- Carries a chiller's electrics, screens them from the cold tank behind, and cools a relay that gives off 12 W.
- Datum: floor under the cabinet's front middle; x right, y back, z up.
- Shelf top z = 314.7, M4 studs at x = ±73, y = 77.
- Backs of the devices at y = 90. Relay: M4 at x = -53.8 and -6.2, z = 360. Terminal strip: M4 at x = 8.5 and 67.5, z = 360. Power supply: M3 from behind at x = -55 and 7, z = 433 and 507.
- Breaker rail: back at x = 26, facing right; M4 at y = 51 and 73, z = 463. A finger pushes its lever up or down with 20 N at x = 110.
- Cables pass at x = 92, z = 350, in a grommet for a 20 mm hole.
- Room: side walls x = ±114, tank insulation y = 99, deck z = 539; a switch recess fills x over 100, y under 88.

One folded sheet can be heat spreader, breaker bracket and most of the wall; the opening beside the bracket needs a second one. I take 2 mm galvanised steel, punched and folded; it needs no paint.

The wall is 218 mm wide up to z = 420. Above that it continues only left of the breaker bracket, to z = 525. Both faces together give about 0.07 m². At 8 W/m²K, 12 W warms it by some 21 K on average; the relay's own seat will be hotter and is to be measured.

The folded sheet alone would not screen the breaker from the tank: right of the bracket it is open from x = 26 to 109 and from z = 420 to 525. A cover of 1 mm galvanised sheet, 97 × 120 mm, closes this. It lies on the wall's back from x = 12 to 109 and z = 405 to 525, 6 mm off the tank insulation. Three 3.2 mm blind rivets hold it along the lower edge, set from the front so that their tails stay away from the breaker's cables. The heat sum above leaves the cover out.

A 24 mm foot turns forward on to the shelf studs. The bracket is a wing folded forward at x = 26, 70 mm high. The lever's 20 N acts 85 mm to its side and twists it: 3 × 1,700 N mm / (70 × 2²) = 18 MPa, which is low.

Rail, relay and strip screw into six M4 clinch nuts, so no one has to hold a nut behind the wall.

The model, in CadQuery:

```python
"""Partition."""

import cadquery as cq

BOTH = (-1, 1)

CHASSIS, PARTITION_T = 1.2, 2  # sheet thicknesses
CLINCH = {3: (4.2, 6.3, 1.5), 4: (5.4, 7.9, 2), 5: (6.4, 8.7, 2)}  # self-clinching nuts: hole, body, height
SWITCH_Y = 62
BREAKER_Z = 463
SHELF_Z = 313.5
SHELF_TOP = SHELF_Z + CHASSIS
PARTITION_HALF, PARTITION_Y, BRACKET_X = 109, 90, 26
PARTITION_GROMMET = (92, 350)
RAIL_SCREWS = [(SWITCH_Y + s * 11, BREAKER_Z) for s in BOTH]
RELAY_SCREWS = [(-30 + s * 23.8, 360) for s in BOTH]
STRIP_SCREWS = [(38 + s * 29.5, 360) for s in BOTH]
SUPPLY_SCREWS = [(-24 + t * 31, 470 + s * 37) for s in BOTH for t in BOTH]
PARTITION_STUDS = [(x, PARTITION_Y - 13) for x in (-73, 73)]
COVER_T, COVER_X, COVER_Z = 1, (12, PARTITION_HALF), (405, 525)
COVER_RIVETS = [(x, 412) for x in (20, 57, 94)]

x, y, t, low = BRACKET_X, PARTITION_Y + PARTITION_T, PARTITION_T, BREAKER_Z - 35

# Foot, bent forward onto the shelf
foot = (
    cq.Workplane("YZ")
    .polyline([
        (y - 24, SHELF_TOP), (y, SHELF_TOP), (y, low - 8),
        (y - t, low - 8), (y - t, SHELF_TOP + t), (y - 24, SHELF_TOP + t),
    ])
    .close()
    .extrude(80, both=True)
)
foot = foot.edges("|X").edges(cq.selectors.NearestToPointSelector((0, y - t, SHELF_TOP + t))).fillet(t)
foot = foot.edges("|X and >Y and <Z").fillet(2 * t)

# Upright sheet, notched beside the breaker bracket
back = cq.Workplane("XZ", origin=(0, y, 0))
sheet = (
    back.polyline([
        (-PARTITION_HALF, SHELF_TOP + 4 * t), (PARTITION_HALF, SHELF_TOP + 4 * t),
        (PARTITION_HALF, low - 8), (x - 2 * t, low - 8),
        (x - 2 * t, 525), (-PARTITION_HALF, 525),
    ])
    .close()
    .extrude(t)
)

# Breaker bracket, bent forward from the sheet
bracket = (
    cq.Workplane("XY", origin=(0, 0, low))
    .polyline([
        (x, SWITCH_Y - 22), (x, y), (0, y),
        (0, y - t), (x - t, y - t), (x - t, SWITCH_Y - 22),
    ])
    .close()
    .extrude(BREAKER_Z + 35 - low)
)
bracket = bracket.edges("|Z").edges(cq.selectors.NearestToPointSelector((x - t, y - t, BREAKER_Z))).fillet(t)
bracket = bracket.edges("|Z and >X and >Y").fillet(2 * t)

partition = sheet.union(foot).union(bracket)

# Nut holes
partition = (
    partition.copyWorkplane(cq.Workplane("YZ", origin=(x - t, 0, 0)))
    .pushPoints(RAIL_SCREWS)
    .circle(CLINCH[4][0] / 2)
    .cutBlind(t)
)
partition = (
    partition.copyWorkplane(cq.Workplane("XZ", origin=(0, y, 0)))
    .pushPoints(RELAY_SCREWS + STRIP_SCREWS)
    .circle(CLINCH[4][0] / 2)
    .cutBlind(t)
)

# Supply screws, shelf studs and grommet
partition = (
    partition.copyWorkplane(cq.Workplane("XZ", origin=(0, y, 0)))
    .pushPoints(SUPPLY_SCREWS)
    .circle(3.4 / 2)
    .cutBlind(t)
)
partition = (
    partition.copyWorkplane(cq.Workplane("XY", origin=(0, 0, SHELF_TOP)))
    .pushPoints(PARTITION_STUDS)
    .circle(4.5 / 2)
    .cutBlind(t)
)
partition = (
    partition.copyWorkplane(cq.Workplane("XZ", origin=(0, y, 0)))
    .pushPoints([PARTITION_GROMMET])
    .circle(20 / 2)
    .cutBlind(t)
)

# Cover behind the breaker: a second sheet, riveted on, drawn in one with the wall
cover = cq.Workplane("XY", origin=(COVER_X[0], y, COVER_Z[0])).box(
    COVER_X[1] - COVER_X[0], COVER_T, COVER_Z[1] - COVER_Z[0], centered=False
)
partition = partition.union(cover)
partition = (
    partition.copyWorkplane(cq.Workplane("XZ", origin=(0, y + COVER_T, 0)))
    .pushPoints(COVER_RIVETS)
    .circle(3.3 / 2)  # for 3.2 blind rivets
    .cutBlind(t + COVER_T)
)

result = partition
```
